- Needed: the link between a feed wheel's removable rim and its driven shaft, in a wet grinder.
- Datum: the rim's mid-plane, y toward the bearings, mm.
- Rim: web from y −8 to 8, bore 50, four 11 mm holes on a 90 circle. Behind the web is a recess 120 across, to y 18. M10 x 35 bolts with 2 mm washers come from the front.
- Shaft: 25, its end at y −13, key 8 x 7 x 32 centred at 13. A 40 mm washer and M10 bolt clamp from the front.
- Bearing 6206: inner ring's face at y 50.
- Shaft seal 40 x 62 x 7, from y 36 to 43, in a fixed housing that begins at y 34.
- Load: 1,500 N radial, 102 N m, 10 rpm at most.
- Gritty coolant outside the seal.
- 80 a year.

The hub stands in coolant and its keyway is broached, so it is turned from free-cutting stainless 303. The seal runs on its 40 mm sleeve. At 10 rpm the surface moves only 1.3 m/min, which keeps the lip cool but does not keep grit from grooving the sleeve. Where dirt reaches the lip, a seal's track should have about 55 HRC. Plain 303 has some 200 HB, which is less than 20 HRC, and it cannot be hardened by heat. So the sleeve is turned down to 39.9 mm from y 34 to 45, hard-chromed there and plunge-ground back to 40 mm. That leaves 0.05 mm of chrome, harder than 60 HRC, which reaches 2 mm past the seal on each side.

Bore, spigot and flange are turned in one chucking, which keeps the rim true to the shaft. The 50 mm spigot carries the pinch, so the bolts need only pass the torque: 102/(4 x 0.045) = 570 N each.

The flange is 112 mm across and sits inside the rim's recess with 4 mm to spare. It is 14 mm thick and tapped right through. The bolts come through by 3 mm and still clear the fixed housing.

The hub runs from y −14 to 50. It overhangs the shaft's end by 1 mm, so the front bolt clamps it against the bearing's inner ring.

CAD program (OpenSCAD, mm):

```openscad
// Feed hub. Its axis is z here, which is the brief's y, from the same mid-plane.

$fn = 180;

SLIP = 0.02;
FEED_BOLT_PCD = 90;
RIM_WEB = 16;
RIM_BORE = 50;
FEED_HUB_NOSE = -14;
FEED_HUB_BACK = 22;
QUILL_Y = 50;
KEYWAY = [8, 15.8];  // DIN 6885 in a hub, for a 25 bore: width, and floor from the axis

BORE = 25;
FLANGE = 112;
QUILL = 40;
FEED_BOLT = 10;
EDGE = 0.5;
QUILL_EDGE = 1.5;

face = RIM_WEB / 2;
spigot = RIM_BORE - SLIP;
relief = RIM_BORE - 1;
relief_edge = (spigot - relief) / 2;
eps = 0.01;

// Revolves corners [diameter, z] about z.
module turned(corners) {
    rotate_extrude()
        polygon([for (c = corners) [c[0] / 2, c[1]]]);
}

module hub() {
    turned([
        // spigot in the rim, with a relief at the flange
        [spigot - 2 * EDGE, FEED_HUB_NOSE],
        [spigot, FEED_HUB_NOSE + EDGE],
        [spigot, face - 3 - relief_edge],
        [relief, face - 3],
        [relief, face],
        // flange
        [FLANGE - 2 * EDGE, face],
        [FLANGE, face + EDGE],
        [FLANGE, FEED_HUB_BACK - EDGE],
        [FLANGE - 2 * EDGE, FEED_HUB_BACK],
        // sleeve for the shaft seal, at its finished size: hard-chromed 0.05 thick from z = 34 to 45, and ground
        [QUILL, FEED_HUB_BACK],
        [QUILL, QUILL_Y - QUILL_EDGE],
        [QUILL - 2 * QUILL_EDGE, QUILL_Y],
        // bore
        [BORE + 2 * EDGE, QUILL_Y],
        [BORE, QUILL_Y - EDGE],
        [BORE, FEED_HUB_NOSE + EDGE],
        [BORE + 2 * EDGE, FEED_HUB_NOSE]
    ]);
}

// On the +y side of the bore.
module keyway() {
    translate([-KEYWAY[0] / 2, 0, FEED_HUB_NOSE - eps])
        cube([KEYWAY[0], KEYWAY[1], QUILL_Y - FEED_HUB_NOSE + 2 * eps]);
}

module feed_bolt_holes() {
    for (turn = [0 : 90 : 270])
        rotate([0, 0, turn])
            translate([FEED_BOLT_PCD / 2, 0, face - eps])
                cylinder(d = FEED_BOLT, h = FEED_HUB_BACK - face + 2 * eps);
}

difference() {
    hub();
    keyway();
    feed_bolt_holes();
}
```
